The moving rod of an outdoor actuator pushes and pulls 3,000 N. It slides through a plastic guide of 20.2 mm bore and an O-ring for a 20 mm rod, in rain and dust.

Zero is the shoulder of the drive nut, on which the rod's rear end seats. The nut enters the rod by 22.4 mm and has an M18 x 1 external thread. The pivot pin, 8 mm in diameter, crosses the axis at 346.2 mm. The front end is closed by a plug with an M18 x 1 thread, 15 mm long, whose shoulder seats at 353.3 mm. The pin goes through rod and plug.

Inside, a 12 mm lead screw runs most of the length, with a guide sleeve of 16.7 mm on its tip. Fully out, the actuator measures 737 mm between pivots. Fifty thousand a year.

The outside must be 20 mm and the bore must pass a 16.7 mm sleeve, so drawn tube of 20 x 1.5 mm fits with 0.3 mm to spare. Stainless steel 304, polished, keeps the sealing surface free of rust without plating.

Buckling is no limit. Even if this tube ran the full 737 mm between pivots, it would carry about 13 kN.

The tube is sawn to 353.3 mm and tapped M18 x 1 at both ends, 25 mm deep for the nut and 17 mm for the plug. That leaves 1 mm of wall outside the thread, and 3,000 N over 60 mm² is 50 MPa. At the pin's hole it is about 70 MPa.

The 8.2 mm hole is drilled through rod and plug together, so they line up. The pin would press on the thin wall alone with about 190 MPa. With the plug inside, most of that load goes into solid metal.

CAD program (build123d, mm):

```python
"""Rod."""

from build123d import *

CLOSED = 431.8
OVERRUN = 3  # from each end of the stroke to its hard stop; the switches open 1.5 early, and the idling motor runs down in 1.6
EYE_HOLE = 8.2
EYE_END = 9.1
REAR_PIN = -34.5
FRONT_PIN = REAR_PIN + CLOSED
HEAD_END = 34.5
NUT_STEP = 13.6
ROD_THREAD = 18
NUT_Z = HEAD_END + OVERRUN  # the nut's rear face, closed
ROD_D, ROD_WALL = 20, 1.5
ROD_TAPS = (25, 17)  # thread lengths at the nut and at the eye
EYE_HEAD = 2
ROD_Z, EYE_PIN = NUT_Z + NUT_STEP, EYE_HEAD - EYE_END
ROD_L = FRONT_PIN - EYE_PIN - ROD_Z


def half_section(points, at=(0, 0)):
    """Half of a round section about the upright axis through at, as corners (r, z), or (r, z, fillet)."""
    with BuildSketch(Plane((*at, 0), x_dir=(1, 0, 0), z_dir=(0, -1, 0))) as half:
        with BuildLine():
            Polyline(*[point[:2] for point in points], close=True)
        make_face()
        for r, z, radius in (point for point in points if len(point) > 2):
            fillet(half.vertices().sort_by_distance((r, z))[0], radius)
    return half.sketch


r, bore, thread = ROD_D / 2, ROD_D / 2 - ROD_WALL, ROD_THREAD / 2
with BuildPart() as rod:
    revolve(half_section([(thread, 0), (r, 0), (r, ROD_L), (thread, ROD_L), (thread, ROD_L - ROD_TAPS[1]), (bore, ROD_L - ROD_TAPS[1]), (bore, ROD_TAPS[0]), (thread, ROD_TAPS[0])]), Axis.Z)
    with Locations(Plane.YZ.location * Pos(0, ROD_L + EYE_PIN)):
        Cylinder(EYE_HOLE / 2, 2 * ROD_D, mode=Mode.SUBTRACT)

result = rod.part
```
